Distances run back from the wrist's tilting axis; mm.

- Passes 57 N m at the peak from a drive tube to a bevel pinion, with another shaft turning inside it.
- Drive tube: 47 involute splines of module 0.8; it slides, and ends at 250.
- Outside: ball bearings of 40 bore at 221–233 and 60–72; a lip seal for 45 at 234.5–242.5.
- Pinion: 38 bore, keyed 6 wide, from 60 to 39.
- Inner shaft: 20 thick, with its own pinion from 34 forward; needle bearing 26 outside, 16 long, at the front; ball bearing 30 outside, 7 wide, at 266–273; a 28 × 6 seal ahead of that.
- The inner shaft pulls rearward with 360 N.
- 200 a year.

Everything sits on one axis, so this is a turned tube of C45, ground outside and in its bearing seats.

Outside it steps from 39.2 mm over the splines to 45 for the seal, 40 for both bearings and 38 for the pinion. A neck of 35.5 mm beside the splines lets a hob of 25 mm run out; one of 32 mm would cut into the collar. The 45 mm collar starts at 247, so the sliding tube keeps 3 mm of room.

The pinion's load stands still while the shaft turns, so the inner rings of the 40 mm bearings must be tight; on seats without interference they would creep and wear them. Both seats are ground to k5, 0.002 to 0.013 mm over 40. The collar lets the rear bearing on only from the front, so the shaft is 39.9 mm between the seats, and the ring is tight only on them. That bearing goes into the housing on the shaft, and the lip seal follows it.

The outer rings must then slide. Their housing still presses them, in bores of 61.98 mm; its designer is asked to open both to 62 H7, 0 to 0.030 mm over 62.

The seal's lip needs at least 45 HRC under it, and would wear a groove in a collar as soft as the rest, about 200 HB. The collar is therefore induction-hardened to at least 50 HRC before it is ground.

Inside, a 22 mm bore opens to 26 for the needles, and to 28 and 30 for seal and ball bearing. A snap-ring groove holds the ball bearing. A second groove, in front of the pinion, passes the inner shaft's 360 N into the pinion and on to the bearing behind it.

The wall is thinnest at the inner snap ring's groove, with 2.4 mm under the splines, and under the key, with 2.5 mm above the needles' bore. Even the whole torque at that groove would give only 15 MPa.

The part in CadQuery (millimetres):

```python
"""J5 stub shaft. Z = 0 is the wrist's tilting axis and +Z points forward, so the brief's distances are negative here."""

import math
import cadquery as cq

KEYS = {24: (8, 7, 4), 35: (10, 8, 5), 38: (6, 6, 3.5), 48: (10, 8, 5)}  # keys of DIN 6885 sections, by shaft: wide, high, sunk; for 38 and 48 the standard itself gives larger ones, 10 x 8 and 14 x 9
BEARINGS = {"6903": (17, 30, 7), "6004": (20, 42, 12), "6908": (40, 62, 12), "6010": (50, 80, 16), "6912": (60, 85, 13)}
LEAD_IN = 0.6
TIGHT = 0.02  # interference of the pinion on its seat; the 40 mm bearings have half of it on theirs, and the needles' bore is closed by as much
SLIDING_PLAY = 0.04  # between the flanks, in a drive tube
NECK_CORNER = 1.5


def polar(radius, degrees):
    return radius * math.cos(math.radians(degrees)), radius * math.sin(math.radians(degrees))


def keyseat(shaft, z0, z1):
    wide, _, sunk = KEYS[shaft]
    floor = cq.Workplane("YZ", origin=(shaft / 2 - sunk, 0, (z0 + z1) / 2))
    return floor.slot2D(z1 - z0, wide, 90).extrude(sunk + 1)


def spun(points):
    """Revolves (radius, height) points about Z."""
    return cq.Workplane("XZ").polyline(points).close().revolve(360, (0, 0, 0), (0, 1, 0))


def stepped(steps):
    return [(d / 2, z) for d, z0, z1 in steps for z in (z0, z1)]


def half_section(outer, inner, chamfer=LEAD_IN):
    """The corners of a turned shape, up its outside and down its bore, with every outer edge chamfered."""
    points = stepped(outer) + stepped(inner)[::-1]
    out = []
    for a, b, c in zip([points[-1], *points], points, [*points[1:], points[0]]):
        back, on = cq.Vector(*a) - cq.Vector(*b), cq.Vector(*c) - cq.Vector(*b)
        size = min(chamfer, 0.45 * back.Length, 0.45 * on.Length)
        if size >= 0.3 and on.cross(back).z > 0:
            for side in (back, on):
                corner = cq.Vector(*b) + side.normalized() * size
                out.append((corner.x, corner.y))
        else:
            out.append(b)
    return out


def tooth_gap(module, teeth, backlash):
    """For involute teeth of 20 degrees: the base, root and top radius of a gap, and its half angle at any radius."""
    radius = module * teeth / 2
    base = radius * math.cos(math.radians(20))

    def roll(r):
        a = math.acos(min(1, base / r))
        return math.degrees(math.tan(a) - a)

    def half(r):
        return 90 / teeth + math.degrees(backlash / 2 / radius) - roll(radius) + roll(r)

    return base, radius - 1.25 * module, radius + module + 0.3, half


def hob(module, teeth, z0, z1, backlash):
    """The gaps between the teeth; a tooth stands on +X. The backlash is one gear's share."""
    base, root, top, half = tooth_gap(module, teeth, backlash)
    start = max(base, root)
    radii = [start + (top - start) * (k / 5) ** 1.5 for k in range(6)]
    right, left = ([polar(r, side * half(r)) for r in radii] for side in (-1, 1))
    gap = (
        cq.Workplane("XY", origin=(0, 0, z0))
        .spline(right)
        .lineTo(*left[-1])
        .spline(left[-2::-1], includeCurrent=True)
        .close()
        .extrude(z1 - z0)
    )
    turns = [cq.Location((0, 0, 0), (0, 0, 1), 360 * (k + 0.5) / teeth) for k in range(teeth)]
    return gap.newObject([gap.val().moved(turn) for turn in turns])


def recess(d, z0, z1, mouth, corner=0):
    """A turned groove round Z, in a shaft or a bore that is mouth across."""
    edge = mouth / 2 + math.copysign(corner + 0.5, mouth - d)
    ring = spun([(d / 2, z0), (edge, z0), (edge, z1), (d / 2, z1)])
    if corner:
        ring = ring.edges(cq.selectors.RadiusNthSelector(0)).fillet(corner)
    return ring


# Involute splines that centre on their flanks. Their teeth have 20 degrees and the full depth, and a neck lets the hob run out
SPLINE_MODULE, SPLINE_COUNT, SPLINE_NECK, SPLINE_RUN_OUT = 0.8, 47, 35.5, 10
SPLINE_TIP = round(SPLINE_MODULE * (SPLINE_COUNT + 2), 2)
SLEEVE_SEAL = (45, 62, 8)  # its lip runs on the collar, which is induction-hardened to at least 50 HRC and ground
STUB_SEAL = (20, 28, 6)
SLEEVE_X = -235
J5_PINION_BACK, J5_PINION_FRONT = 60, 39  # from the apex
SLEEVE_BEARING = SLEEVE_X + 2
NEEDLES, STUB_BEARING, STUB_SHOULDER, J5_PINION_SEAT = (20, 26, 16), -273, -266, 38
J5_STUB_ENDS, J5_STUB_COLLAR = (-278, 4 - J5_PINION_FRONT), -247
NEEDLE_SEAT, STUB_SEAL_SEAT = J5_STUB_ENDS[1] - NEEDLES[2], STUB_SHOULDER + STUB_SEAL[2] + 1
STUB_SEAT = BEARINGS["6908"][0] + TIGHT / 2  # k5, for the inner rings
STUB_WAIST = (39.9, SLEEVE_BEARING + BEARINGS["6908"][2] + 1, -J5_PINION_BACK - BEARINGS["6908"][2] - 1)  # between the seats, which are 1 longer than the rings

# (diameter, from, to) for each step, outside and inside
J5_STUB_OUTER = [
    (SPLINE_TIP, J5_STUB_ENDS[0], J5_STUB_COLLAR),
    (SLEEVE_SEAL[0], J5_STUB_COLLAR, SLEEVE_BEARING),
    (STUB_SEAT, SLEEVE_BEARING, STUB_WAIST[1]),
    STUB_WAIST,
    (STUB_SEAT, STUB_WAIST[2], -J5_PINION_BACK),
    (J5_PINION_SEAT + TIGHT, -J5_PINION_BACK, J5_STUB_ENDS[1]),
]
J5_STUB_INNER = [  # the pinion's light press closes the needles' seat by a further 0.01, to N6
    (BEARINGS["6903"][1], J5_STUB_ENDS[0], STUB_SHOULDER),
    (STUB_SEAL[1], STUB_SHOULDER, STUB_SEAL_SEAT),
    (22, STUB_SEAL_SEAT, NEEDLE_SEAT),
    (NEEDLES[1] - TIGHT / 2, NEEDLE_SEAT, J5_STUB_ENDS[1]),
]

J5_STUB_KEY = keyseat(J5_PINION_SEAT, -59, -41)
NECK_START = J5_STUB_COLLAR - SPLINE_RUN_OUT
J5_STUB_NECK = recess(SPLINE_NECK, NECK_START, J5_STUB_COLLAR, SPLINE_TIP, NECK_CORNER)
J5_STUB_GAPS = hob(SPLINE_MODULE, SPLINE_COUNT, J5_STUB_ENDS[0], NECK_START + NECK_CORNER, SLIDING_PLAY)
SNAP_RINGS = {"Shaft": (16.4, 19.9, 1.2), "Bore": (26.2, 30.8, 1.5), "Pinion": (37, 41.6, 1.5)}  # inside, outside, thick
BORE_RING_GROOVE = recess(SNAP_RINGS["Bore"][1], STUB_BEARING - 1.6, STUB_BEARING, BEARINGS["6903"][1])
PINION_RING_GROOVE = recess(SNAP_RINGS["Pinion"][0], -J5_PINION_FRONT, 1.6 - J5_PINION_FRONT, J5_PINION_SEAT)

result = (
    spun(half_section(J5_STUB_OUTER, J5_STUB_INNER))
    .cut(J5_STUB_KEY)
    .cut(BORE_RING_GROOVE)
    .cut(PINION_RING_GROOVE)
    .cut(J5_STUB_NECK)
    .cut(J5_STUB_GAPS)
)
```
